A spring inside a vehicle's drive column pushes up against a cover, which must hold it down. Datum: the flat plate on which the cover stands, and the column's axis; x forward, y across.

- Plate: M6 nuts at x -21 and -79, y ±83 mm.
- Spring cup: 38 mm across, under the cover on the axis, top at 56 mm; M4 screw from below, 3 mm dowel at x 13.
- Lift bracket: 90 mm wide, top at 56 mm, two M6 from above at x -70, y ±28 mm. A gearmotor 60 mm square runs out behind it.
- Fitters need a pin hole at x -37, y 0, to hold the column from turning.
- Load: 907 N up at the cup.
- Room: 70 mm high, 200 mm across.
- 400 a year.

The gearmotor has to pass out at the back, so the cover is a bridge that is open at both ends. It is 4 mm S355, laser cut with four bends and powder coated.

The crown is 130 mm wide, with its underside at 56 mm, where both cup and bracket seat. It runs from x -88 to -12, and a 90 mm round nose carries it forward over the cup. The feet span 190 mm.

As a beam 122 mm long between its sides, the crown sees 907 x 122 / 4 = 28 N m. That is 136 MPa over its whole 76 mm, and about 270 if only the front half works, still under the 355 MPa yield. The load also lies ahead of the feet, so the front screws pull 907 x 79 / 58 = 1235 N between them. The nose's flexing should be tested.

The feet have 7 mm holes, since bends stray. The dowel's hole is a press fit, and an 11 mm hole admits the fitter's pin.

The part in CadQuery (millimetres):

```python
"""Hood. The plate on which it stands is at z = 193, and the column's axis at x = y = 0."""

import cadquery as cq

DOWEL_FIT = 0.02                            # dowel holes are reamed so much under to press, or over to slip
CLEAR = {3: 3.2, 4: 4.5, 5: 5.5, 6: 6.6, 8: 9}
COARSE = 7                                  # M6 holes whose place depends on a bend
PLATE, PLATE_R = 4, 4                       # bend radius of one thickness
TRAY_W = 130
TRAY_FRONT = -12
WING_Z = 193
HOOD_TOP, HOOD_BACK, NOSE_D, NOSE_BLEND = 253, -88, 90, 10
FOOT_SPAN = 190
FOOT_R = 8
FOOT_SCREWS = [(x, y) for y in (83, -83) for x in (-21, -79)]
ACCESS_D, ACCESS_X = 11, -37
CUP_PIN_D = 3
CUP_PIN_X = 13
POST_X = -70
POST_TOP_Y = 28


def hat(crown, brim, span):
    """A bent hat of 4 mm plate: its crown's outer face and its brim's far face lie at these heights."""
    half = TRAY_W / 2
    outer = [(half, crown), (half - PLATE, brim)]
    inner = [(half, brim + PLATE), (half - PLATE, crown - PLATE)]
    right = [outer[0], inner[0], (span / 2, brim + PLATE), (span / 2, brim), outer[1], inner[1]]

    def at(corners):
        return lambda e: (round(abs(e.Center().y), 3), round(e.Center().z, 3)) in corners

    return (
        cq.Workplane("YZ")
        .workplane(offset=HOOD_BACK)
        .polyline(right + [(-y, z) for y, z in right[::-1]])
        .close()
        .extrude(TRAY_FRONT - HOOD_BACK)
        .edges("|X").filter(at(outer)).fillet(PLATE_R + PLATE)
        .edges("|X").filter(at(inner)).fillet(PLATE_R)
    )


def nose(diameter, blend):
    """The round nose about the column, on the front edge of the hood."""
    half, back, r = TRAY_W / 2 - PLATE - PLATE_R, TRAY_FRONT - PLATE, diameter / 2
    return (
        cq.Workplane("XY", origin=(0, 0, HOOD_TOP))
        .moveTo(back, -half)
        .lineTo(TRAY_FRONT, -half)
        .lineTo(TRAY_FRONT, -r - blend)
        .tangentArcPoint((TRAY_FRONT + blend, -r), relative=False)
        .lineTo(0, -r)
        .threePointArc((r, 0), (0, r))
        .lineTo(TRAY_FRONT + blend, r)
        .tangentArcPoint((TRAY_FRONT, r + blend), relative=False)
        .lineTo(TRAY_FRONT, half)
        .lineTo(back, half)
        .close()
        .extrude(-PLATE)
    )


hood = (
    hat(HOOD_TOP, WING_Z, FOOT_SPAN)
    .edges("|Z and (<Y or >Y)").fillet(FOOT_R)
    .union(nose(NOSE_D, NOSE_BLEND))
)
hood = (
    hood.copyWorkplane(cq.Workplane("XY", origin=(0, 0, HOOD_TOP)))
    .pushPoints([(ACCESS_X, 0)])            # a pin dropped through keeps the column from turning during fitting
    .hole(ACCESS_D, PLATE)
    .pushPoints([(POST_X, POST_TOP_Y), (POST_X, -POST_TOP_Y)])
    .hole(CLEAR[6], PLATE)
    .pushPoints([(0, 0)])
    .hole(4, PLATE)
    .pushPoints([(CUP_PIN_X, 0)])
    .hole(CUP_PIN_D - DOWEL_FIT, PLATE)
)
hood = (
    hood.copyWorkplane(cq.Workplane("XY", origin=(0, 0, WING_Z + PLATE)))
    .pushPoints(FOOT_SCREWS)
    .hole(COARSE, PLATE)
)

result = hood
```
